Outer half of a mecanum wheel on a toy car. Two a car, 120,000 a year. Datum: wheel centre, z outward along the axle, in mm.
- Seven free rollers, evenly spaced. The first has its middle at x 25.8, y 0, z 0, and its axis leans 45 degrees toward −y as z rises.
- Each roller's outer end is a ball-shaped cap, 7 across, centred 17.1 along that axis and cut off at 14.1 and 19.6. This half must hold it; a landing puts up to 70 N on one cap.
- Nothing but the rollers may touch the floor, at radius 34.
- The inner half meets it at z 0, with sockets 4.35 wide and 1.2 deep at radius 12.2 and 0, 103 and 257 degrees. Screws of 2 mm come through them.
- The drive hub ends at z 0; one 2 mm screw from outside holds the wheel on it.
- A lamp behind the wheel must shine through.

Light and knocks together point to clear polycarbonate, moulded in a polished tool.

The slanted rollers are the difficulty. I don't bore slanted holes. Each cap sits in a rounded pocket that is open toward z 0, so the mould draws straight along the axle, and the other half closes the wheel. The pocket has 0.1 mm of play. The lug around it has a radius of 4.6 mm, which leaves 1 mm of wall and keeps it 0.9 mm inside the rolling circle.

A star-shaped plate, 1.3 mm thick, ties the seven lugs to a central drum, and a web runs from each lug to the drum. The three screw bosses reach 1.2 mm past the joint into the sockets and centre the halves; their uneven spacing allows one position only. In the middle a column stands on the hub's end, with a well for the screw's head. Seven windows and spokes in the sunken dish give the look of a rim.

The model, in FreeCAD:

```python
"""Wheel outer B."""

import math
import FreeCAD as App
import Part
from FreeCAD import Vector

DRAFT = 1  # degrees, on moulded walls
FINE_DRAFT = 0.6  # on ribs, bosses and bores
PILOT_D = 1.6
CLEAR_D = 2.3
BOSS_D = 4.2
WELL_D = 4.4
ROLLERS = 7
ROLLER_ANGLE = 45
ROLLER_OFFSET = 25.8
CAP_R, CAP_AT, CAP_FROM, CAP_TO = 3.5, 17.1, 14.1, 19.6  # along the roller, from its middle
LUG_R, LUG_END, LUG_FOOT, POCKET_PLAY = 4.6, 20.8, 8.8, 0.1  # the lugs stay 0.9 inside the rolling circle
STAR_Z, STAR_T = 14.7, 1.3
STAR_TIP, STAR_ROOT = (30.3, 33), (25.8, 44)  # radius and angle from a roller's middle
DRUM_R, RING_R, RING_TOP, DISH_R, DISH_DEPTH = 16.4, 17.6, 17.1, 14.4, 3.4
WHEEL_SCREW_R, WHEEL_SCREW_SPOKES = 12.2, (0, 2, 5)  # uneven, so that the halves close one way only
ORIGIN, X_AXIS, Z_AXIS = Vector(0, 0, 0), Vector(1, 0, 0), Vector(0, 0, 1)
LUG_AT = CAP_AT * math.sin(math.radians(ROLLER_ANGLE))


def tan(degrees):
    return math.tan(math.radians(degrees))


def polar(radius, degrees):
    return radius * math.cos(math.radians(degrees)), radius * math.sin(math.radians(degrees))


def rect(x0, x1, y0, y1):
    return [(x0, y0), (x1, y0), (x1, y1), (x0, y1)]


def sketch(points, inset=0, r=0, z=0):
    """A closed outline through (x, y) or (x, y, corner radius), set in by inset, at the height z."""
    spots, corners = [Vector(p[0], p[1], z) for p in points], []
    turn = math.copysign(1, sum(a.x * b.y - b.x * a.y for a, b in zip(spots, spots[1:] + spots[:1])))
    for k, spot in enumerate(spots):
        a, b = (spots[k - 1] - spot).normalize(), (spots[(k + 1) % len(spots)] - spot).normalize()
        half, middle, way = math.acos(max(a.dot(b), -1)) / 2, (a + b).normalize(), math.copysign(1, b.cross(a).z * turn)
        radius = points[k][2] if len(points[k]) > 2 else r
        radius = radius and max(radius - inset * way, 0.05)
        p = spot + middle * (inset * way / math.sin(half))
        corners.append((p + a * (radius / math.tan(half)), p + middle * (radius / math.sin(half) - radius), p + b * (radius / math.tan(half)), radius))
    edges = []
    for (start, crown, end, radius), after in zip(corners, corners[1:] + corners[:1]):
        if radius:
            edges.append(Part.Arc(start, crown, end).toShape())
        edges.append(Part.LineSegment(end, after[0]).toShape())
    return Part.Wire(edges)


def slab(points, z0, z1, draft=DRAFT, r=0):
    """An outline extruded from z0 to z1, narrowing by the draft."""
    if not draft:
        return Part.Face(sketch(points, 0, r, z0)).extrude(Vector(0, 0, z1 - z0))
    return Part.makeLoft([sketch(points, 0, r, z0), sketch(points, abs(z1 - z0) * tan(draft), r, z1)], True, True)


def block(x0, x1, y0, y1, z0, z1):
    return Part.makeBox(x1 - x0, y1 - y0, z1 - z0, Vector(x0, y0, z0))


def peg(x, y, d, z0, z1, draft=FINE_DRAFT):
    """A round boss or hole, d across at z0, narrowing by the draft toward z1."""
    high = abs(z1 - z0)
    foot = Vector(x, y, min(z0, z1))
    if not draft:
        return Part.makeCylinder(d / 2, high, foot)
    wide, narrow = d / 2, d / 2 - high * tan(draft)
    if z1 > z0:
        return Part.makeCone(wide, narrow, high, foot)
    return Part.makeCone(narrow, wide, high, foot)


def pilot(x, y, z0, z1):
    """A cored hole for a tapping screw, its mouth at z0."""
    return peg(x, y, PILOT_D + abs(z1 - z0) * tan(FINE_DRAFT), z0, z1, FINE_DRAFT)


def spun(profile):
    """A profile of (radius, height) revolved about the z axis."""
    face = Part.Face(sketch(profile)).rotated(ORIGIN, X_AXIS, 90)
    return face.revolve(ORIGIN, Z_AXIS, 360)


def roller_place(hand):
    return App.Placement(Vector(ROLLER_OFFSET, 0, 0), App.Rotation(X_AXIS, -hand * ROLLER_ANGLE))


def roller_block(hand, z0, z1):
    """The space between two heights along the roller, from its middle."""
    return block(-20, 20, -20, 20, z0, z1).transformed(roller_place(hand).toMatrix())


def star_outline(hand):
    return [polar(radius, hand * (angle + 360 / ROLLERS * k)) for k in range(ROLLERS) for radius, angle in (STAR_TIP, STAR_ROOT)]


def round_wheel(solid):
    return [solid.rotated(ORIGIN, Z_AXIS, 360 / ROLLERS * k) for k in range(ROLLERS)]


def wheel_screw_places():
    return [polar(WHEEL_SCREW_R, 360 / ROLLERS * k) for k in WHEEL_SCREW_SPOKES]


def dome(radius, foot, at):
    """A half ball at the height of the roller caps, on a skirt that ends at z = 0 with the radius foot."""
    top, crown, side = Vector(0, 0, LUG_AT + radius), Vector(radius * 0.6, 0, LUG_AT + radius * 0.8), Vector(radius, 0, LUG_AT)
    rim = Part.Wire([
        Part.Arc(top, crown, side).toShape(),
        Part.LineSegment(side, Vector(foot, 0, 0)).toShape(),
        Part.LineSegment(Vector(foot, 0, 0), ORIGIN).toShape(),
        Part.LineSegment(ORIGIN, top).toShape(),
    ])
    solid = Part.Face(rim).revolve(ORIGIN, Z_AXIS, 360)
    return solid.rotated(ORIGIN, Z_AXIS, 200).translated(Vector(at[0], at[1], 0))


def cap_pocket(hand):
    """The seat of one roller cap; it opens toward the middle of the wheel."""
    radius = CAP_R + POCKET_PLAY
    ball = dome(radius, radius + LUG_AT * tan(DRAFT), (ROLLER_OFFSET, hand * LUG_AT))
    return ball.common(roller_block(hand, 0, CAP_TO + POCKET_PLAY))


def wheel_rim(hand):
    """What both halves of a wheel share: drum, dish, star and seven lugs."""
    at, top, floor = (ROLLER_OFFSET, hand * LUG_AT), STAR_Z + STAR_T, STAR_Z + STAR_T - DISH_DEPTH
    star = star_outline(hand)
    root = peg(*at, 2 * LUG_R + 0.7, STAR_Z + 0.5, LUG_FOOT - 0.2, DRAFT).common(slab(star, 0, top, 0))
    web = slab(rect(8, ROLLER_OFFSET - 3, at[1] - 0.6, at[1] + 0.6), STAR_Z + 0.5, LUG_AT - 1, FINE_DRAFT)
    web = web.cut(peg(0, 0, 2 * DRUM_R - 1, 0, top, 0))
    lug = dome(LUG_R, LUG_R - LUG_AT * tan(DRAFT), at).common(block(0, 40, -40, 40, LUG_FOOT, 40))
    lug = lug.common(roller_block(hand, CAP_FROM + 0.1, LUG_END))
    root = root.common(roller_block(hand, CAP_FROM + 0.05, 40))

    rim = slab(star, STAR_Z, top, 0)
    rim = rim.cut(peg(0, 0, 2 * DISH_R + 2, 0, top + 1, 0))
    rim = rim.fuse(spun([
        (DRUM_R - 1.1, 0), (DRUM_R, 0), (DRUM_R + 0.3, STAR_Z + 0.3), (RING_R + 0.7, STAR_Z + 0.3),
        (RING_R + 0.7, RING_TOP, 0.3), (RING_R - 0.7, RING_TOP, 0.3), (RING_R - 0.7, top - 0.2),
        (DISH_R + 1.2, top - 0.2), (DISH_R + 1.2, RING_TOP - 0.3, 0.4), (DISH_R, RING_TOP - 0.3, 0.4),
        (DISH_R, top - 0.4), (4, floor), (0, floor), (0, floor - STAR_T), (4.2, floor - STAR_T),
        (DRUM_R - 1.4, STAR_Z - 0.3),
    ]))
    for radius, angle in (STAR_ROOT, (STAR_ROOT[0] - 0.2, 10)):  # ribs from the ring to the teeth
        rib = block(RING_R, radius - 0.4, -0.55, 0.55, top - 0.3, top + 0.6)
        rim = rim.fuse(round_wheel(rib.rotated(ORIGIN, Z_AXIS, hand * angle)))
    rim = rim.fuse(round_wheel(lug.fuse([root, web]))).removeSplitter()
    return rim.cut(round_wheel(cap_pocket(hand)))


hand = -1

top = STAR_Z + STAR_T
half = wheel_rim(hand)

spoke = slab([(3.5, top - DISH_DEPTH - 0.5), (DISH_R + 0.3, top - 0.9), (DISH_R + 0.3, top + 0.4), (3.5, top - DISH_DEPTH + 1.1)], -0.8, 0.8, 0)
half = half.fuse(round_wheel(spoke.rotated(ORIGIN, X_AXIS, 90))).removeSplitter()  # spokes

window = slab([(6.2, -1.2), (12.6, -2.9), (12.6, 2.9), (6.2, 1.2)], 8, top + 1, 0, 0.8)
half = half.cut(round_wheel(window.rotated(ORIGIN, Z_AXIS, 180 / ROLLERS)))  # windows

half = half.fuse(spun([(0, 0), (3.3, 0), (3.6, top - DISH_DEPTH - 0.6), (3.9, top - DISH_DEPTH - 0.6), (3.9, top - 1.8, 0.5), (0, top - 1.8)]))
half = half.fuse([peg(x, y, BOSS_D + 0.3, STAR_Z - 0.5, -1.2) for x, y in wheel_screw_places()])
rib = slab(rect(WHEEL_SCREW_R, DRUM_R - 0.4, -1.3, 1.3), STAR_Z - 0.1, 0.2, FINE_DRAFT)
half = half.fuse([rib.rotated(ORIGIN, Z_AXIS, 360 / ROLLERS * k) for k in WHEEL_SCREW_SPOKES]).removeSplitter()
half = half.cut([peg(0, 0, WELL_D + 0.3, top, 1.5), peg(0, 0, CLEAR_D, 2, -1, 0)])
half = half.cut([pilot(x, y, -1.2, 5) for x, y in wheel_screw_places()])

result = half.removeSplitter()
Part.show(result)
```
